A frameless motor drives the hollow input shaft of a strain wave reducer in a robot joint. This part joins the stator's housing to the reducer and keeps the two in line. The magnets run only 0.5 mm inside the stator.

All heights are from the reducer's end face, angles from the x axis.

- Reducer: round pilot of 53.96 mm, 3 mm high; four M5 threads, 12 mm deep, on a 72 mm circle, the first at 22.5°.
- Housing: 84 mm square, seated at 8 mm, with a 76 mm bore to centre on. Its four M5 screws come from the far side, on a 68 mm square.
- A rotor hub of 44 mm turns through the middle.
- The stator's windings begin at 14 mm.
- Peak motor torque 3.8 N m. The motor's heat should pass into the reducer.
- Each robot has two such joints: 3,000 a year.

Concentricity is what matters, so both pilots are cut in the same piece: a 54 mm bore for the reducer and a 75.96 mm spigot, 3 mm high, for the housing. I mill it from 6061-T6, which conducts heat well.

The plate is 84 mm square and 8 mm thick, flush with the housing. The spigot ends at 11 mm, which leaves 3 mm to the windings. The bore clears the turning hub by 5 mm all round.

The reducer's screws must vanish under the housing. Their 10 mm counterbores leave 4 mm of metal, and a low head of 3.5 mm then ends 0.5 mm below the seat. The counterbores cut into the spigot's edge, but the arcs between them still centre the housing.

The housing's screws go into four M5 threads through the full 8 mm. Torque is no concern: on the reducer's four screws, 3.8 N m at a radius of 36 mm is 26 N each.

The model, in CadQuery:

```python
"""Motor flange."""

import math
import cadquery as cq


def polar(r, *angles, x=0):
    return [(x + r * math.cos(math.radians(a)), r * math.sin(math.radians(a))) for a in angles]


def bolt_circle(d, count, first=0, x=0):
    return polar(d / 2, *(first + 360 * k / count for k in range(count)), x=x)


def corners(w, h, x=0, y=0):
    return [(x + i * w / 2, y + j * h / 2) for i, j in ((1, 1), (-1, 1), (-1, -1), (1, -1))]


CLEAR = {3: 3.4, 4: 4.5, 5: 5.5, 10: 11}
LEAD_IN, SLIP = 0.5, 0.04  # chamfer at the bore's mouth; play of the spigot in the housing
M5_SINK_D = 10
INPUT_PILOT = 54
FLANGE_W, FLANGE_R, FLANGE_T, FLANGE_SPIGOT = 84, 8, 8, 3
FLANGE_SCREWS, FLANGE_SEAT, MOTOR_SCREWS = bolt_circle(72, 4, 22.5), 4, corners(68, 68)
STATOR_D = 76

top = FLANGE_T + FLANGE_SPIGOT
result = (
    cq.Workplane("XY")
    .box(FLANGE_W, FLANGE_W, FLANGE_T, centered=(True, True, False))
    .edges("|Z")
    .fillet(FLANGE_R)
    .copyWorkplane(cq.Workplane("XY"))
    .circle((STATOR_D - SLIP) / 2)
    .extrude(top)
    # A bore with its lead-in.
    .copyWorkplane(cq.Workplane("XY", origin=(0, 0, top)))
    .pushPoints([(0, 0)])
    .hole(INPUT_PILOT)
    .faces("<Z")
    .edges(cq.selectors.RadiusNthSelector(-1))
    .chamfer(LEAD_IN)
    .copyWorkplane(cq.Workplane("XY", origin=(0, 0, top)))
    .pushPoints(FLANGE_SCREWS)
    .cboreHole(CLEAR[5], M5_SINK_D, top - FLANGE_SEAT)
    .copyWorkplane(cq.Workplane("XY", origin=(0, 0, top)))
    .pushPoints(MOTOR_SCREWS)
    .hole(5)
)
```
